Please design the hinge piece that joins a prosthetic arm to its shoulder. Datum: centre of the hinge axle; x down the arm, y along the axle, z outward.

- Shoulder side: a lug 19 mm wide, centred on y = 0, carries an 8.02 mm steel axle that must turn with your part. At full width the lug sweeps up to 9.9 mm from the axle, then it tapers to 7.2 mm wide at 13.6 mm. On it, at y = 0, a washer 9 mm wide sweeps up to 14.8 mm and a screw head 7 mm wide up to 16.6 mm.
- Arm side: a plate 32 mm wide, its face at z = -2.5 from x = 21, has M3 threads at x = 26.5, 37 and 47.5, y = ±12. The arm's shell starts at x = 52.4.
- A cable guide 5.2 mm wide lies on that face at y = 6.3, from x = 17 to 48, up to z = 1.4.
- Travel is 180°. Fully raised, your part stops on a shoulder flat 6.5 mm from the axle's centre, falling 10° toward +x. Its round edge lies 12 mm out at y = 0 and 7 mm out at y = ±15.

Load: 40 N m about z. Sweat and rain. 50 a year.

The moment has to pass from the axle into the arm's plate around a moving lug, so I make a fork with a flat tail, milled from 7075-T6 and anodised against sweat.

The ears measure 41 mm over all with a 19.2 mm gap, 0.1 mm clear on each side of the lug. Their centres are about 30 mm apart, so 40 N m puts 1.33 kN on each. Beside the bore and its cross hole about 38 mm² remains: 35 MPa. The alloy leaves ample margin for knocks on walls only 2 mm thick.

The bore is 8.03 mm. A 2.5 mm cross hole in each ear takes a spring pin, so the axle turns with the yoke.

The tail is 6.5 mm thick, with six 3.4 mm holes for screws and two 3 mm holes for dowels. A channel 5.6 mm wide clears the cable guide and leaves 2.4 mm above it. The gap continues as a 10.4 mm notch to x = 17.5 for the lug's narrow end, the washer and the screw head. A heel at x = 8 meets the shoulder flat. Two flutes cross each ear.

The screws alone would not hold 40 N m without slipping. That moment would put 490 N on each corner screw, but a stainless M3 tightened to 1.6 kN grips with only about 240 N, so the tail would shift in its 3.4 mm holes at about 21 N m. Two hardened stainless dowels, 3 mm thick and 10 mm long, therefore carry the moment at x = 31.75, y = 12 and x = 42.25, y = -12; they stand 26.2 mm apart and take 1.53 kN each, 216 MPa in shear. I ask the plate's designer for the same two 3 mm holes. They are drilled and reamed through tail and plate together, after anodising and with the screws tight, so that both dowels bear. Retaining compound holds the dowels and keeps sweat out of the bare bores.

The part in FreeCAD (millimetres):

```python
"""Yoke."""

import math
import FreeCAD as App
import Part
from FreeCAD import Vector

AXLE_Z = 28
BEND = 10


def outline(points, z=0):
    """A face through corners (x, y) or (x, y, corner radius)."""
    corners = [Vector(p[0], p[1], z) for p in points]
    ends, arcs = [], []
    for i, p in enumerate(points):
        corner = corners[i]
        if len(p) == 2:
            ends.append((corner, corner))
            arcs.append(None)
            continue
        r = p[2]
        back = (corners[i - 1] - corner).normalize()
        ahead = (corners[(i + 1) % len(corners)] - corner).normalize()
        half_angle = back.getAngle(ahead) / 2
        reach = r / math.tan(half_angle)
        start, end = corner + back * reach, corner + ahead * reach
        middle = corner + (back + ahead).normalize() * (r / math.sin(half_angle) - r)
        ends.append((start, end))
        arcs.append(Part.Arc(start, middle, end).toShape())
    edges = []
    for i, arc in enumerate(arcs):
        if arc:
            edges.append(arc)
        edges.append(Part.LineSegment(ends[i][1], ends[(i + 1) % len(ends)][0]).toShape())
    return Part.Face(Part.Wire(edges))


def slab(points, low, high, plane=App.Placement()):
    """Extrudes an outline between two heights."""
    return outline(points, low).extrude(Vector(0, 0, high - low)).transformed(plane.toMatrix())


def rods(d, low, high, spots=((0, 0),), plane=App.Placement()):
    """Round bosses between two heights."""
    return [Part.makeCylinder(d / 2, high - low, Vector(x, y, low)).transformed(plane.toMatrix()) for x, y in spots]


CLEAR = {1.6: 1.7, 2: 2.4, 2.5: 2.9, 3: 3.4, 4: 4.5, 5: 5.5}
ROTOR_TOP = 21.5
LUG_W = 19
AXLE_D = 8
LANE = 6.3
SIDE = App.Placement(Vector(0, 0, 0), App.Rotation(Vector(1, 0, 0), 90))  # x and z of a piece, seen from behind
YOKE_W, EARS_W, YOKE_L, YOKE_LOW, YOKE_TOP, EAR_R = 35, 41, 52.2, -2.5, 4, 6.2
HEEL = (8, (AXLE_Z - ROTOR_TOP) / math.cos(math.radians(BEND)) - 8 * math.tan(math.radians(BEND)))  # lands on the shoulder flat when the arm is fully raised
YOKE_SCREWS = [(26.5 + 10.5 * k, y) for y in (-12, 12) for k in range(3)]
TAIL_DOWEL, TAIL_DOWELS = 3, [(31.75, 12), (42.25, -12)]  # they carry the moment; drilled and reamed through tail and plate together
YOKE_BORE, AXLE_PINS, CHANNEL_W, CHANNEL_TOP = AXLE_D + 0.03, [(0, -15), (0, 15)], 5.6, 1.6
EAR_FLUTES, FLUTE_D = [(-3.6, 8.2), (3.8, 8.4)], 6  # they leave three ridges on each ear

yoke = slab([(-EAR_R, -EAR_R, EAR_R - 0.01), (EAR_R, -EAR_R, EAR_R - 3.8), (EAR_R, YOKE_LOW), (YOKE_L, YOKE_LOW), (YOKE_L, YOKE_TOP), (HEEL[0] + 2.5, YOKE_TOP, 3), HEEL, (-EAR_R, EAR_R + 1, EAR_R - 0.3)], -EARS_W / 2, EARS_W / 2, SIDE)
for side in (1, -1):
    yoke = yoke.cut(slab([(11, side * EARS_W / 2), (18, side * YOKE_W / 2, 8), (YOKE_L + 1, side * YOKE_W / 2), (YOKE_L + 1, side * EARS_W), (11, side * EARS_W)], -8, 8))
half = [(-8, LUG_W / 2 + 0.1), (12.5, LUG_W / 2 + 0.1, 3), (12.5, 5.2, 1), (17.5, 5.2, 3)]
yoke = yoke.cut(slab([*((p[0], -p[1], *p[2:]) for p in half), *half[::-1]], -8, 8))
yoke = yoke.cut(Part.makeBox(YOKE_L - 10, CHANNEL_W, CHANNEL_TOP - YOKE_LOW, Vector(10, LANE - CHANNEL_W / 2, YOKE_LOW)))  # cable channel
yoke = yoke.cut(rods(FLUTE_D, -EARS_W / 2, EARS_W / 2, EAR_FLUTES, SIDE))
yoke = yoke.cut(rods(YOKE_BORE, -EARS_W / 2, EARS_W / 2, plane=SIDE))
yoke = yoke.cut(rods(2.5, -8, 8, AXLE_PINS))
yoke = yoke.cut(rods(CLEAR[3], YOKE_LOW, YOKE_TOP, YOKE_SCREWS))
yoke = yoke.cut(rods(TAIL_DOWEL, YOKE_LOW, YOKE_TOP, TAIL_DOWELS))

result = yoke.removeSplitter()
Part.show(result)
```
